Two covers, 8.2 x 20 mm outside (y -4.6 to 15.4 from the output axis), close this steering servo's body at z 4.2 and 12.8, with walls 0.7 and 0.6 mm thick. It holds a potentiometer on the output axis, 6 mm across, flat at y -2.6, z 9.1 to 11.8, whose shaft, 1.3 mm across up to z 13.55, carries a gear that can push down at z 13.7; a 6 mm motor at y 11.4, face at z 11.6, with 2.2 mm nose and 2.14 mm pinion; and 0.8 mm axles at (0, 4.2), under 16 N and with a 6.6 mm gear from z 12.9, and (-0.6, 8.26), whose upper ends stand in the top cover. Four 1 mm screws pass at (±2.9, -3.4), (3.05, 8.2) and (-3.05, 14.35), 1.15 mm pegs enter at (-3.05, 8.2) and (3.05, 14.35), and a 6.5 mm board is held down at z 3.7; 200,000 yearly.

One piece has to set the distances between the axes, so I put a floor across the body, 1 mm thick over the potentiometer, and seat everything in it. At 200,000 a year that is an injection moulding in PA6, cored from below, with 0.5 degrees of draft on its walls.

The loaded axle sits 2.6 mm deep. Each axle seat clears its pin except at three flats, which stand 0.045 mm into it and are crushed. Three ribs, crushed by 0.03 mm, centre the motor's can. A 2.19 mm hole grips its nose and still lets the pinion through.

A crescent round the potentiometer's shaft rises to z 13.65 to take the gear's push. It is open toward the first axle, because the 6.6 mm gear runs there.

Six tongues, 0.6 mm high, locate the top cover. Four feet reach down to 0.05 mm above the board. The screw holes taper from 1.25 to 1.1 mm, and the peg holes are blind.

The part in build123d (millimetres):

```python
"""Middle case."""

import math
from build123d import *

WIDTH = 8.2
FRONT, BACK = -4.6, 15.4
CORNER_R = 0.7
LOWER_SEAM = 4.2
UPPER_SEAM = 12.8
WALL = 0.7
GEAR_WALL = 0.6  # beside the wheels
DRAFT = 0.5
LEAD_IN_DRAFT = 6
MIDDLE_PROUD = 0.05  # the middle case stands over the bottom cover by this
SEAM_CHAMFER = 0.08
ROOM_R = 0.2  # in the upright corners inside
LEAD_IN = 0.15  # at the mouths of seats and pockets
AXLE_BOSS_R = 0.8
FRONT_SCREWS = [(side * 2.9, -3.4, side, -1) for side in (-1, 1)]
REAR_SCREWS = [(3.05, 8.2, 1, 0), (-3.05, 14.35, -1, 1)]
SCREWS = FRONT_SCREWS + REAR_SCREWS
PEGS = [(-x, y, -dx, dy) for x, y, dx, dy in REAR_SCREWS]
CORED_D = 1.25
MIDDLE_BOSS_R = 1.1
FLOOR_UNDER, BAY_END, BAY_SPLIT = 11.8, 7.65, 2.7
TONGUE_T, TONGUE_H, TONGUE_LENGTH, TONGUE_PLAY = 0.6, 0.6, 2.6, 0.01
TONGUE_YS = (-0.8, 11.6)
RIB_YS, RIB_WIDTH, RIB_X = (-2, 5.2), 1.2, 2.8  # these ribs and the bottom cover's ledges under them hold the board
FOOT_WIDTH, FOOT_PLAY, BOARD_PLAY = 0.7, 0.05, 0.05
CRESCENT_R, CRESCENT_HALF_ANGLE = 1.35, 125
MOTOR_PINION, WHEEL_1 = (8, 0.2, 0.4, 20, 2.14, 1.29), (24, 0.2, -0.6, 20, 5.01, 4.16)
PINION_1, WHEEL_2 = (9, 0.2, 0.3, 20, 2.33, 1.48), (32, 0.2, -0.5, 20, 6.61, 5.78)
PINION_2, WHEEL_3 = (10, 0.2, 0.25, 20, 2.53, 1.66), (32, 0.2, -0.45, 20, 6.64, 5.78)
FACE_2 = 0.6
END_PLAY, WHEEL_GAP = 0.05, 0.1
BORE_PLAY = 0.02
GATE_WELL_D = 0.7
GATE_GAP = 0.2
LEVEL_1 = UPPER_SEAM + WHEEL_GAP  # undersides of the wheels; wheel 1 lies level with wheel 3
LEVEL_2 = LEVEL_1 + FACE_2 + GATE_GAP


def centres(pinion, wheel):
    """Centre distance of a mesh whose shifts cancel but for the backlash."""
    return (pinion[0] + wheel[0]) * wheel[1] / 2


AXLE_B_X = -0.6
OUTPUT_AXIS = (0, 0)
AXLE_A = (0, centres(PINION_2, WHEEL_3))
AXLE_B = (AXLE_B_X, AXLE_A[1] + math.sqrt(centres(PINION_1, WHEEL_2) ** 2 - AXLE_B_X**2))
MOTOR_AXIS = (0, AXLE_B[1] + math.sqrt(centres(MOTOR_PINION, WHEEL_1) ** 2 - AXLE_B_X**2))
AXLE_D = 0.8
AXLE_A_Z = 10.25
AXLE_B_Z = 12.05
PRESS, GLUE_GAP = 0.01, 0.1  # on the diameter
CRUSH, SEAT_RELIEF = 0.045, 0.06  # each of a seat's three flats stands into its axle, and the round between them clears it
MOTOR_D = 6
MOTOR_FACE = 11.6
NOSE_D = 2.2
MOTOR_MOUTH = 6.24
MOTOR_RIBS, MOTOR_RIB_R, MOTOR_RIB_LENGTH, MOTOR_CRUSH = 3, 0.35, 6, 0.03
POT_D, POT_H, POT_FLAT = 6, 2.7, 2.6
POT_JOURNAL_D = 1.3
GLUE_WELLS, GLUE_WELL_D = [(side * 2.25, -1.8) for side in (-1, 1)], 1
POT_Z = FLOOR_UNDER - POT_H
BOARD_T = 0.6
BOARD_Z = 3.1


def case_outline(inset=0.0):
    """The case seen from above, drawn in by inset."""
    with BuildSketch(mode=Mode.PRIVATE) as outline:
        with Locations((0, (FRONT + BACK) / 2)):
            RectangleRounded(WIDTH - 2 * inset, BACK - FRONT - 2 * inset, max(CORNER_R - inset, 0.3))
    return outline.sketch


def wall_bosses(places, radius):
    """Round bosses, each run out through the walls beside it."""
    run = 3
    with BuildSketch(mode=Mode.PRIVATE) as bosses:
        for x, y, dx, dy in places:
            with Locations((x + dx * run / 2, y + dy * run / 2)):
                if dy:
                    RectangleRounded(2 * radius + run, 2 * radius + run, radius)
                else:
                    SlotCenterToCenter(run, 2 * radius)
    return bosses.sketch


def sector(radius, middle, half_angle):
    """A slice of a disc about the origin."""
    rim = [Vector(radius, 0).rotate(Axis.Z, middle + way * half_angle) for way in (-1, 0, 1)]
    with BuildSketch(mode=Mode.PRIVATE) as slice_:
        with BuildLine():
            ThreePointArc(*rim)
            Polyline(rim[2], (0, 0), rim[0])
        make_face()
    return slice_.sketch


def gate_radius(wheel):
    """Half way out to the pitch circle."""
    return wheel[0] * wheel[1] / 4


def led_in_hole(diameter, depth, lead_in=LEAD_IN):
    """The room of a hole that runs up from z = 0, with a chamfer at its mouth."""
    r = diameter / 2
    with BuildPart(mode=Mode.PRIVATE) as room:
        with BuildSketch(Plane.XZ):
            Polygon((0, 0), (r + lead_in, 0), (r, lead_in), (r, depth), (0, depth), align=None)
        revolve(axis=Axis.Z)
    return room.part


def grip_hole(shaft, depth):
    """The room of a seat up from z = 0, with a cone at its mouth. It clears the shaft but for three flats, which are crushed as it goes in."""
    with BuildPart(mode=Mode.PRIVATE) as room:
        with BuildSketch():
            Circle((shaft + SEAT_RELIEF) / 2)
            RegularPolygon(shaft / 2 - CRUSH, 3, major_radius=False, rotation=90, mode=Mode.INTERSECT)
        extrude(amount=depth)
        Cone((shaft + LEAD_IN) / 2, (shaft - LEAD_IN) / 2, LEAD_IN, align=(Align.CENTER, Align.CENTER, Align.MIN))
    return room.part


def drafted(outline, start, end, angle=DRAFT):
    """The outline at the height start, extruded to end with draft: it narrows as it goes."""
    root = Plane(origin=(0, 0, start), z_dir=(0, 0, end - start))
    prisms = [Solid.extrude(Pos(Z=start) * face, (0, 0, end - start)) for face in outline.faces()]
    return [prism.draft(prism.faces().filter_by(Axis.Z, reverse=True), root, angle) for prism in prisms]


def discs(places, diameter):
    with BuildSketch(mode=Mode.PRIVATE) as outline:
        with Locations(*[place[:2] for place in places]):
            Circle(diameter / 2)
    return outline.sketch


def flatted(outline, distance):
    """The outline with a flat toward -y, at that distance from the origin."""
    with BuildSketch(mode=Mode.PRIVATE) as keyed:
        add(outline)
        with Locations((0, -distance)):
            Rectangle(WIDTH, WIDTH, align=(Align.CENTER, Align.MAX), mode=Mode.SUBTRACT)
    return keyed.sketch


def sharp_corners(outline):
    """The corners at which two straight edges of the outline meet."""
    lines = outline.edges().filter_by(GeomType.LINE)
    return [corner for corner in outline.vertices() if sum(line.distance_to(corner) < 1e-6 for line in lines) == 2]


def board_ribs():
    with BuildSketch(mode=Mode.PRIVATE) as outline:
        with Locations(*[(side * (RIB_X + WALL), y) for side in (-1, 1) for y in RIB_YS]):
            Rectangle(2 * WALL, RIB_WIDTH)
    return outline.sketch


def motor_rib():
    """One crush rib, about the motor's axis: it hangs from the bore's floor, and its pointed end leads the can in."""
    length = MOTOR_RIB_LENGTH
    with BuildPart(mode=Mode.PRIVATE) as rib:
        with BuildSketch(Plane.XZ):
            Polygon((0, 0), (0, -length), (MOTOR_RIB_R / 2, -length), (MOTOR_RIB_R, 2 * MOTOR_RIB_R - length), (MOTOR_RIB_R, 0), align=None)
        revolve(axis=Axis.Z)
    return Pos(X=MOTOR_D / 2 - MOTOR_CRUSH + MOTOR_RIB_R) * rib.part


def pot_outline(grow=0.0):
    return flatted(discs([OUTPUT_AXIS], POT_D + 2 * grow), POT_FLAT + grow)


pad_top, crescent_top = LEVEL_1 - END_PLAY, LEVEL_2 - END_PLAY
with BuildPart() as case:
    add(drafted(case_outline(-MIDDLE_PROUD), LOWER_SEAM, UPPER_SEAM))
    chamfer(case.edges().group_by(Axis.Z)[-1] + case.edges().group_by(Axis.Z)[0], SEAM_CHAMFER)

    # Bay for the wires and the board's parts; before and behind the potentiometer it rises to the gear floor
    with BuildSketch(mode=Mode.PRIVATE) as bay:
        add(case_outline(WALL - MIDDLE_PROUD))
        with Locations((0, BAY_END)):
            Rectangle(WIDTH, BACK, align=(Align.CENTER, Align.MIN), mode=Mode.SUBTRACT)
        add(wall_bosses(SCREWS + PEGS, MIDDLE_BOSS_R), mode=Mode.SUBTRACT)
        add(board_ribs(), mode=Mode.SUBTRACT)
        fillet(sharp_corners(bay.sketch_local), ROOM_R)
    add(drafted(bay.sketch, LOWER_SEAM, POT_Z), mode=Mode.SUBTRACT)
    with BuildSketch(mode=Mode.PRIVATE) as upper_bay:
        add(bay.sketch)
        with Locations((0, BAY_SPLIT)):
            Rectangle(WIDTH, BAY_SPLIT + POT_FLAT + GEAR_WALL, align=(Align.CENTER, Align.MAX), mode=Mode.SUBTRACT)
        add(discs([AXLE_A], 2 * MIDDLE_BOSS_R), mode=Mode.SUBTRACT)
        add(pot_outline(GEAR_WALL), mode=Mode.SUBTRACT)
    add(drafted(upper_bay.sketch, LOWER_SEAM, FLOOR_UNDER), mode=Mode.SUBTRACT)

    # Keyed pocket for the potentiometer, with glue wells that core its thick corners
    add(drafted(pot_outline(LEAD_IN), POT_Z, POT_Z + 2 * LEAD_IN, 30), mode=Mode.SUBTRACT)
    with BuildSketch(Plane.XY.offset(POT_Z)):
        add(pot_outline(GLUE_GAP / 2))
        add(discs(GLUE_WELLS, GLUE_WELL_D))
    extrude(amount=POT_H, mode=Mode.SUBTRACT)

    # Bore for the motor: three crush ribs centre its can, and the hole that the pinion passes grips its nose
    add(drafted(discs([MOTOR_AXIS], MOTOR_MOUTH), LOWER_SEAM, MOTOR_FACE), mode=Mode.SUBTRACT)
    add(drafted(discs([MOTOR_AXIS], MOTOR_MOUTH + LEAD_IN), LOWER_SEAM, LOWER_SEAM + 2 * LEAD_IN, 30), mode=Mode.SUBTRACT)
    with Locations((*MOTOR_AXIS, MOTOR_FACE)):
        add(led_in_hole(NOSE_D - PRESS, UPPER_SEAM - MOTOR_FACE), mode=Mode.SUBTRACT)
        with PolarLocations(0, MOTOR_RIBS, start_angle=90):
            add(motor_rib())

    # Holes for the screws, and blind ones for the bottom cover's pegs
    add(drafted(discs(SCREWS, CORED_D), LOWER_SEAM, UPPER_SEAM), mode=Mode.SUBTRACT)
    add(drafted(discs(PEGS, CORED_D), LOWER_SEAM, FLOOR_UNDER), mode=Mode.SUBTRACT)

    # Feet that enter the bottom cover and keep the board on its ledges
    foot_out = WIDTH / 2 - WALL - FOOT_PLAY
    with BuildSketch(mode=Mode.PRIVATE) as feet:
        with Locations(*[(side * (RIB_X + foot_out) / 2, y) for side in (-1, 1) for y in RIB_YS]):
            Rectangle(foot_out - RIB_X, FOOT_WIDTH)
    add(drafted(feet.sketch, LOWER_SEAM, BOARD_Z + BOARD_T + BOARD_PLAY, LEAD_IN_DRAFT))

    # Tongues that locate the top cover
    inset = GEAR_WALL + TONGUE_PLAY + TONGUE_T / 2
    with BuildSketch(mode=Mode.PRIVATE) as tongues:
        with Locations(*[(side * (WIDTH / 2 - inset), y) for side in (-1, 1) for y in TONGUE_YS]):
            Rectangle(TONGUE_T, TONGUE_LENGTH)
        with Locations((0, FRONT + inset), (0, BACK - inset)):
            Rectangle(TONGUE_LENGTH, TONGUE_T)
    add(drafted(tongues.sketch, UPPER_SEAM, UPPER_SEAM + TONGUE_H, LEAD_IN_DRAFT))

    # This crescent takes a push on the servo's output shaft through gear 3, and carries the bearing of the potentiometer's shaft up to that gear; gear 2 runs in its open side
    add(drafted(sector(CRESCENT_R, -90, CRESCENT_HALF_ANGLE), UPPER_SEAM, crescent_top))
    with Locations((0, 0, FLOOR_UNDER)):
        add(led_in_hole(POT_JOURNAL_D + BORE_PLAY, crescent_top - FLOOR_UNDER), mode=Mode.SUBTRACT)

    # Groove under the gates of gear 2
    with BuildSketch(Plane.XY.offset(UPPER_SEAM)):
        with Locations(AXLE_A):
            Circle(gate_radius(WHEEL_2) + GATE_WELL_D / 2)
            Circle(gate_radius(WHEEL_2) - GATE_WELL_D / 2, mode=Mode.SUBTRACT)
    extrude(amount=WHEEL_GAP - GATE_GAP, mode=Mode.SUBTRACT)

    # Thrust pads and seats of the two axles
    add(drafted(discs([AXLE_A, AXLE_B], 2 * AXLE_BOSS_R), UPPER_SEAM, pad_top, LEAD_IN_DRAFT))
    for axle, end in ((AXLE_A, AXLE_A_Z), (AXLE_B, AXLE_B_Z)):
        with Locations(Location((*axle, pad_top), (180, 0, 0))):
            add(grip_hole(AXLE_D, pad_top - end), mode=Mode.SUBTRACT)

result = case.part
```
